A patient's lifting bar must turn freely under the hoist's tape. This housing joins the two. Heights are from the seat of its thrust bearing.
- Bearing: 35 mm outside, 4 high. On it rests a stem's head, 34 by 3.5. The stem, 20 mm, goes down through a bush of 23 outside.
- The tape ends in a sewn loop, 25 wide, round a 10 mm cross pin at +15. The loop reaches 6.3 below the pin's axis.
- At the top of the stroke the housing lifts a switch plate with a 20 by 36 mm slot, and mustn't enter it.
- It carries about 2,000 N, and about 10.6 kN once in a caught fall.
- It hangs near the patient's face: no sharp edges, and easily wiped.
- 400 a year.

The housing is a cup, turned from tempered 420 stainless with a yield of 500 MPa, and polished so that it wipes clean.

Its outside is 42 mm. That leaves a 3.3 mm wall round the 35.4 mm pocket, and is too wide for the switch plate's slot. The floor is 5 mm thick: in a caught fall it shears with 10,600 / (π × 35.4 × 5) = 19 MPa.

A slot 27 mm wide is milled across the top for the tape. It starts 8 mm above the bearing's seat, just over the stem's head at 7.5, so the wall stays a closed ring round bearing and head.

Left as milled, the slot would give each cheek two upright outer corners of just 50 degrees, near the patient's face. So all its edges are rounded: 1 mm outside, 0.5 mm inside and 0.4 mm round the cheeks' tops. The turned edges further down have chamfers of 0.6 mm. The inner rounding leaves the ring's bore whole up to 7.5, level with the top of the stem's head. The slot's own bottom corners have a radius of 2 mm, so each rounding runs on unbroken from cheek to cheek, and a cloth reaches into the corners. The 0.7 mm gap round the stem's head is too narrow for it.

The pin's hole is reamed through the two remaining cheeks, with 5 mm of metal above it. Each cheek takes 5.3 kN in a fall, about 160 MPa in bearing and the same in shear above the hole.

CAD program (CadQuery, mm):

```python
"""Swivel body. The thrust bearing's seat, from which the brief gives heights, is at z = 29."""

import math
import cadquery as cq

SWIVEL_D, SWIVEL_FOOT, SWIVEL_H, SWIVEL_SILL, SWIVEL_SLOT, TAPE_PIN_Z, TAPE_PIN_D = 42, 24, 30, 13, 27, 44, 10
STEM_BUSH_D = 23
SWIVEL_POCKET = 35.4
SWIVEL_FLOOR = 5
SLOT_ROOT, SLOT_ROUND, TOP_ROUND = 2, (1, 0.5), 0.4  # radii: the slot's bottom corners; its edges outside and inside; the cheeks' tops
EDGE = 0.6  # chamfers of the foot and the bush's bore


def on_slot(edge, d):
    """Whether an edge is one that the slot leaves on the turned face of diameter d."""
    spot = edge.positionAt(0.5)
    return abs(math.hypot(spot.x, spot.y) - d / 2) < 0.01 and abs(spot.y) < SWIVEL_SLOT / 2 + 0.01 and spot.z > SWIVEL_FOOT + SWIVEL_SILL - 0.01


seat, top = SWIVEL_FOOT + SWIVEL_FLOOR, SWIVEL_FOOT + SWIVEL_H

# With the seam of its round faces clear of slot and hole
body = (
    cq.Workplane("XZ")
    .polyline([
        (SWIVEL_D / 2 - EDGE, SWIVEL_FOOT),
        (SWIVEL_D / 2, SWIVEL_FOOT + EDGE),
        (SWIVEL_D / 2, top),
        (SWIVEL_POCKET / 2, top),
        (SWIVEL_POCKET / 2, seat),
        (STEM_BUSH_D / 2 + EDGE, seat),
        (STEM_BUSH_D / 2, seat - EDGE),
        (STEM_BUSH_D / 2, SWIVEL_FOOT + EDGE),
        (STEM_BUSH_D / 2 + EDGE, SWIVEL_FOOT),
    ])
    .close()
    .revolve(360, (0, 0, 0), (0, 1, 0))
    .rotate((0, 0, 0), (0, 0, 1), 60)
)

slot = (
    cq.Workplane("XY", origin=(0, 0, SWIVEL_FOOT + SWIVEL_SILL))
    .box(2 * SWIVEL_D, SWIVEL_SLOT, SWIVEL_H, centered=(True, True, False))
    .edges("|X")
    .fillet(SLOT_ROOT)
)
body = body.cut(slot)

for d, radius in zip((SWIVEL_D, SWIVEL_POCKET), SLOT_ROUND):
    body = body.edges().filter(lambda e: on_slot(e, d)).fillet(radius)
body = body.edges().filter(lambda e: e.positionAt(0.5).z > top - 0.01).fillet(TOP_ROUND)

tape_pin = cq.Workplane("XZ", origin=(0, 0, TAPE_PIN_Z)).circle(TAPE_PIN_D / 2).extrude(SWIVEL_D, both=True)
result = body.cut(tape_pin)
```
